Background: on a tapping head, the end of an adjustable sleeve decides how far the spindle retracts, and so how deep the tap runs on.

Distances are from the spindle's shoulder, upward:

- Spindle: 12.7 mm in diameter to 2 mm, a 12 mm groove to 6.25 mm, thread M14 × 1 to 13.5 mm with a 0.6 mm lead chamfer, then an 11.96 mm shaft.
- At the lowest setting the sleeve stands on the shoulder and its top meets a bronze ring at 19.5 mm. That ring's face is 15 mm outside and 12.2 mm inside.
- The top enters a fixed bore of 18 mm, which starts at 17.9 mm.
- A knurled collar, bore 20 mm and 6.5 mm wide, surrounds the foot. Its M3 dog-point screw, 3.25 mm up, must reach the groove, and the collar must turn the sleeve.
- Adjustment: 2 mm upward.
- Thrust: 100 N while turning on the bronze.

Make 1,500 a year.

One turned tube does three jobs: foot for the collar, nut on the spindle, and thrust face.

The foot is 19.96 mm across and 6.5 mm long, a slip fit in the collar. A 3.1 mm cross hole lets the M3 screw through to the groove, and the same screw makes the collar turn the sleeve. Above the foot the tube drops to 17.5 mm, which clears the fixed bore by 0.25 mm a side.

Inside, the first 6 mm are bored to 14.2 mm. Thread follows to 14 mm, then a 2 mm undercut for the tool. Raised by the full 2 mm, the sleeve still has 4.9 mm of thread engaged. The last 3.5 mm are bored to 12 mm and centre the top on the shaft, with a full face toward the bronze.

The thinnest wall is 1.65 mm at the undercut. I use 42CrMo4 so that the thin tube and its rubbing end hold up.

The model, in FreeCAD:

```python
"""Depth sleeve."""

import FreeCAD as App
import Part
from FreeCAD import Vector

BREAK = 0.3  # broken edges
RUN = 0.04  # play of running and slip fits
Z_SPINDLE = -29.5
Z_CUSHION = -10
LOCK_D = 3
SPINDLE_D = 12
COLLAR_W = 6.5
FOOT_D = 20
DEPTH_THREAD = 14
TUBE_D, TUBE_L, TUBE_THREAD = 17.5, Z_CUSHION - Z_SPINDLE, (6, 16)
TUBE_OUT = [(FOOT_D - RUN - 2 * BREAK, 0), (FOOT_D - RUN, BREAK), (FOOT_D - RUN, COLLAR_W), (TUBE_D, COLLAR_W),
            (TUBE_D, TUBE_L - BREAK), (TUBE_D - 2 * BREAK, TUBE_L)]
TUBE_UNDERCUT = (14.2, TUBE_THREAD[1] - 2, TUBE_THREAD[1])
TUBE_IN = [(TUBE_UNDERCUT[0], 0), (TUBE_UNDERCUT[0], TUBE_THREAD[0]), (DEPTH_THREAD, TUBE_THREAD[0]),
           (DEPTH_THREAD, TUBE_UNDERCUT[1]), (TUBE_UNDERCUT[0], TUBE_UNDERCUT[1]), (TUBE_UNDERCUT[0], TUBE_UNDERCUT[2]),
           (SPINDLE_D, TUBE_THREAD[1]), (SPINDLE_D, TUBE_L)]
DIMPLE_PLAY = 0.1


def section(outside, inside):
    """Half section of a turned piece."""
    points = [Vector(d / 2, 0, z) for d, z in outside + inside[::-1]]
    return Part.Face(Part.makePolygon(points + points[:1]))


sleeve = section(TUBE_OUT, TUBE_IN).revolve(Vector(0, 0, 0), Vector(0, 0, 1), 360)
sleeve = sleeve.cut(Part.makeCylinder((LOCK_D + DIMPLE_PLAY) / 2, FOOT_D, Vector(0, 0, COLLAR_W / 2), Vector(1, 0, 0)))  # the collar's screw passes, and turns the sleeve

result = sleeve
Part.show(result)
```
